- Keeps rubble out of the open gear that turns a machine's upper deck. It hangs from the deck and turns with it.
- Datum: the turning axis, and the deck's underside.
- Ring gear: 244 mm tip radius, round the axis. Its teeth lie 22 to 72 mm below the deck.
- Pinion: axis 280 mm from the datum axis, 44 mm tip radius. The ends of its motor's screws reach 59 mm from the pinion's axis. The bolt under the pinion ends 69 mm below the deck.
- Below: as the deck turns, the guard passes over fixed walls whose tops are 83 mm below the deck.
- Above: opposite the pinion the deck has a 50 mm hole, its centre 230 mm from the turning axis. Through it the ring's bolts are tightened and its teeth greased.
- Stones, mud and water from outside; grease inside.
- One per machine, 150 a year.

A closed skirt round both gears does the job with one strip. It is a flat bar of S235, 75 × 3 mm and about 1.7 m long, rolled to shape, welded under the deck and painted with it. A pressed cover would need a die for 150 pieces a year.

The strip's middle follows a 254 mm radius round the ring and 68 mm round the pinion, with straight tangents between. Inside, that leaves 8.5 mm to the ring's teeth and about 7 mm to the motor's screw ends.

The height of 75 mm lies between two limits: it reaches 3 mm below the ring's teeth and 6 mm below the pinion's bolt, and passes 8 mm over the fixed walls. The ends meet opposite the pinion with a 2 mm gap, which takes up the error of rolling. There the strip runs under the rim of the deck's hole, which reaches out to 255 mm from the axis, so the welds stop 15 mm short of each end.

CAD program (CadQuery, mm):

```python
"""Gear guard. A skirt under the turret's deck, round the slew ring and its pinion. The turning axis is z; z = 0 lies at half the skirt's height, 37.5 mm below the deck's underside"""

import math
import cadquery as cq

SLEW_MODULE = 4
RING_TEETH = 120
PINION_TEETH = 20
PINION_X = SLEW_MODULE * (RING_TEETH + PINION_TEETH) / 2
GEAR_GUARD_R, GEAR_GUARD_H, GEAR_GUARD_T, GEAR_GUARD_SEAM = (254, 68), 75, 3, 2  # round the ring, and round the pinion and its motor's screws


def outline(skin):
    """A solid within the two lobes and their common tangents, skin outside the guard's middle line."""
    ring, pinion = (r + skin for r in GEAR_GUARD_R)
    c = (ring - pinion) / PINION_X
    s = math.sqrt(1 - c**2)
    return (
        cq.Workplane("XY", origin=(0, 0, -GEAR_GUARD_H / 2))
        .moveTo(ring * c, -ring * s)
        .lineTo(PINION_X + pinion * c, -pinion * s)
        .threePointArc((PINION_X + pinion, 0), (PINION_X + pinion * c, pinion * s))
        .lineTo(ring * c, ring * s)
        .threePointArc((-ring, 0), (ring * c, -ring * s))
        .close()
        .extrude(GEAR_GUARD_H)
    )


seam = cq.Workplane("XY").box(2 * GEAR_GUARD_T, GEAR_GUARD_SEAM, GEAR_GUARD_H).translate((-GEAR_GUARD_R[0], 0, 0))
guard = outline(GEAR_GUARD_T / 2).cut(outline(-GEAR_GUARD_T / 2)).cut(seam)

result = guard
```
